- Centre of an undriven right-hand wheel on a snake robot: it holds the bearing and lets the wheel turn forward only.
- Datum: the wheel's middle plane on the axle; z points outward.
- Wheel disc: 7 mm thick, 16 mm bore, with two opposite slots 2.4 mm wide that reach a 9 mm radius and run from the inboard face to z = 1.
- Bearing: type 623, 10 x 4 mm, from z = −1.5 to 2.5. It must not work loose.
- A fixed spacer 7 mm across comes in from the inboard side up to the bearing.
- The arm's face is at z = −8.5.
- Pawl: a springy blade 3 mm wide and 1.5 mm thick, centred at z = −6.2. Its free tip lies 2.7 mm behind the axle and 5.8 mm above it; thrust up to 76 N.
- Roll-back: 15 mm at most, at a tyre radius of 24 mm. Low forward drag.
- 20 a year.

Fifteen millimetres at the tyre is just under 36° of wheel, so ten teeth would just miss it; twelve give 30° and 12.6 mm. They are just 0.9 mm deep, from 7.5 to 6.6 mm radius, so the pawl lifts little and drags little. At 76 N, one tooth face of 3 × 0.9 mm sees 28 MPa, which solid PETG bears.

The ratchet ends at z = −7.9, 0.6 mm from the arm. Outboard of it a 15.7 mm barrel fills the wheel's bore, and two keys in the slots carry the locking torque. The barrel is 0.3 mm loose in the bore and the keys stop it in one direction only, so the hub is glued in; without glue the wheel could slide off outboard.

The bearing presses into a 9.94 mm seat against a shoulder. Three lugs, staked over its outer ring with a hot tip, keep it there. An 8 mm bore clears the spacer.

The hub is filament-printed solid, standing on its ratchet, so that each tooth's outline lies within the layers. The bearing seat is reamed.

CAD program (FreeCAD, mm):

```python
"""Right hub."""

from math import cos, radians, sin
import FreeCAD as App
import Part
from FreeCAD import Vector

LEAD_IN = 0.5
EDGE = 0.2
WHEEL_T = 7
HUB_D, HUB_PLAY, HUB_BORE, HUB_DISH = 16, 0.3, 8, 0.8
KEY_W, KEY_H, KEY_END = 2, 0.8, 1
BEARING_D = 10
BEARING_W = 4
BEARING_Z = -1.5
BEARING_SEAT = BEARING_D - 0.06
STAKES, STAKE_W, STAKE_OVER, STAKE_T = 3, 1.6, 0.6, 0.5
TEETH, TOOTH_TIP, TOOTH_ROOT, RATCHET_FROM, RATCHET_TO = 12, 7.5, 6.6, -7.9, -4.3  # shallow teeth keep the pawl's drag low
PAWL_BITE = 20


def polygon(points):
    return Part.Face(Part.makePolygon(points + points[:1]))


def make_left_hub(staked=True):
    """Is keyed into the wheel, and ends in the ratchet. The bearing lies between a shoulder and three lugs, staked with a hot tip."""
    radius = (HUB_D - HUB_PLAY) / 2
    cone_end = RATCHET_TO + radius - TOOTH_ROOT

    angles = [radians(PAWL_BITE - 360 / TEETH * k) for k in range(TEETH)]
    ratchet = polygon([Vector(r * sin(a), r * cos(a), RATCHET_FROM) for a in angles for r in (TOOTH_ROOT, TOOTH_TIP)])
    ratchet = ratchet.extrude(Vector(0, 0, cone_end - RATCHET_FROM))

    profile = [(0, RATCHET_TO), (TOOTH_ROOT - EDGE, RATCHET_TO), (radius, cone_end), (radius, WHEEL_T / 2 - LEAD_IN),
               (radius - LEAD_IN, WHEEL_T / 2), (0, WHEEL_T / 2)]
    body = polygon([Vector(x, 0, z) for x, z in profile]).revolve(Vector(0, 0, 0), Vector(0, 0, 1), 360)

    profile = [(radius - EDGE, cone_end), (HUB_D / 2 + KEY_H, cone_end + KEY_H + EDGE), (HUB_D / 2 + KEY_H, KEY_END),
               (radius - EDGE, KEY_END)]
    key = polygon([Vector(x, -KEY_W / 2, z) for x, z in profile]).extrude(Vector(0, KEY_W, 0))
    hub = body.multiFuse([ratchet, key, key.mirror(Vector(0, 0, 0), Vector(1, 0, 0))]).removeSplitter()

    dish = BEARING_D / 2 + HUB_DISH
    hub = hub.cut(Part.makeCylinder(BEARING_SEAT / 2, WHEEL_T / 2 - BEARING_Z, Vector(0, 0, BEARING_Z)))
    hub = hub.cut(Part.makeCone(0, dish, dish, Vector(0, 0, WHEEL_T / 2 - dish)))
    hub = hub.cut(Part.makeCylinder(HUB_BORE / 2, WHEEL_T / 2 - RATCHET_FROM, Vector(0, 0, RATCHET_FROM)))

    if staked:
        stake = Part.makeBox(2 * STAKE_OVER, STAKE_W, STAKE_T,
                             Vector(BEARING_D / 2 - STAKE_OVER, -STAKE_W / 2, BEARING_Z + BEARING_W))
        hub = hub.multiFuse([stake.rotated(Vector(0, 0, 0), Vector(0, 0, 1), 360 / STAKES * k) for k in range(STAKES)])
    return hub.removeSplitter()


staked = True  # as finished; print it with False, since the lugs are formed only once the bearing is in

left = make_left_hub(staked)

result = left.mirror(Vector(0, 0, 0), Vector(0, 1, 0))
Part.show(result)
```
